Four guard ribs, each 4 mm thick, stand side by side in front of a robot's elbow drive to keep fingers out, and they must sit at a pitch of 10 mm. Two M3 screws, 18 mm apart, pass through all the ribs and draw the stack against a flat bar. Your part goes between neighbouring ribs and between the last rib and the bar, four to an arm. Around the screws a rib is at least 12 mm wide, and it ends 6 mm beyond the upper one; nothing may show past it. Staff may grip a rib by hand. Indoor use; 160 a year.

Pitch less rib leaves 6 mm, so the part is a plain blank of 6 mm sheet whose two faces do the work. One blank takes both screws. Loose sleeves would double the count to 320 a year and let the fitters drop one inside the arm.

The outline is a slot shape, 26 × 8 mm. It stays 2 mm inside the rib at each side and at the upper end, so it is hidden. Around each 3.4 mm hole 2.3 mm of metal remains, enough to carry the clamping force of an M3 screw from rib to rib.

5052-H32 aluminium is laser-cut flat, and the holes are drilled in a jig because they must line up through eight layers. Tumbling takes off the burrs, which would otherwise spoil the pitch.

The model, in FreeCAD:

```python
"""Rib spacer."""

import FreeCAD as App
import Part
from FreeCAD import Vector

CLEARANCE = {2: 2.4, 2.2: 2.5, 2.5: 2.9, 2.9: 3.2, 3: 3.4, 4: 4.5, 5: 5.5, 8: 9}  # holes for screws
RIB_T = 4
RIB_PITCH = 10
RIB_SCREWS = ((-9, 50), (-9, 68))  # (x, y) in the sketch, from the elbow's axis: x runs to the back, y up the arm

(y, low), (_, high) = RIB_SCREWS
r = 8 / 2
a, b = Vector(y + r, low, 0), Vector(y + r, high, 0)
c, d = Vector(y - r, high, 0), Vector(y - r, low, 0)
outline = Part.Wire([
    Part.LineSegment(a, b).toShape(),
    Part.Arc(b, Vector(y, high + r, 0), c).toShape(),
    Part.LineSegment(c, d).toShape(),
    Part.Arc(d, Vector(y, low - r, 0), a).toShape(),
])
spacer = Part.Face(outline).extrude(Vector(0, 0, RIB_PITCH - RIB_T))
for screw in RIB_SCREWS:
    spacer = spacer.cut(Part.makeCylinder(CLEARANCE[3] / 2, RIB_PITCH - RIB_T, Vector(*screw, 0)))

result = spacer
Part.show(result)
```
